In our pallet truck, two lift cranks swing on the base frame. Each crank is held between a pair of lugs, and you are designing the lug.

Take the crank's pin axis as datum. The pin is 30 mm in diameter and horizontal. The flat, vertical rear wall of the base frame, 10 mm steel, lies 40 mm to one side of it. On the other side, a moving bulkhead passes 31 mm from the axis and must never touch. The crank is 40 mm thick and needs 48 mm between the lugs' inner faces for its shims.

At the relief valve's pressure the pin pulls each lug upward with up to 7 kN. All four pin bores must end up in line. Indoor use; 240 a year.

The load is small for steel, so alignment and room shape this part more than strength does. It is laser-cut from 15 mm S355 and welded to the rear wall. The 30 mm bore is finished after welding, when all four can be brought into line.

The nose ends 28 mm past the pin axis. That leaves 3 mm to the passing bulkhead and 13 mm of steel around the bore.

Toward the wall the plate deepens to 104 mm, mostly downward. The upward pull bends it there with 7 kN × 40 mm = 280 N m, only about 10 MPa in a 15 x 104 mm section. Pressure in the bore is 7,000 / (30 × 15) = 16 MPa. Both free corners are rounded, at 24 and 26 mm.

CAD program (CadQuery, mm):

```python
"""Crank lug. The pin's axis runs along x at y = -265, z = 168, not through the origin; z points up, the rear wall's face is at y = -305, and x = 0 is the middle of the plate."""

import cadquery as cq

REAR = -305
CRANK_BASE = (-265, 168)
LUG_T = 15
CRANK_PIN = 30

y, z = CRANK_BASE
lug = (
    cq.Workplane("YZ")
    .polyline([(REAR, z - 70), (y + 28, z - 24), (y + 28, z + 30), (REAR, z + 34)])
    .close()
    .moveTo(y, z)
    .circle(CRANK_PIN / 2)
    .extrude(LUG_T / 2, both=True)
)

# Front corners, lower then upper
lug = lug.edges("|X").edges(">Y").edges("<Z").fillet(24)
lug = lug.edges("|X").edges(">Y").edges(">Z").fillet(26)

result = lug
```
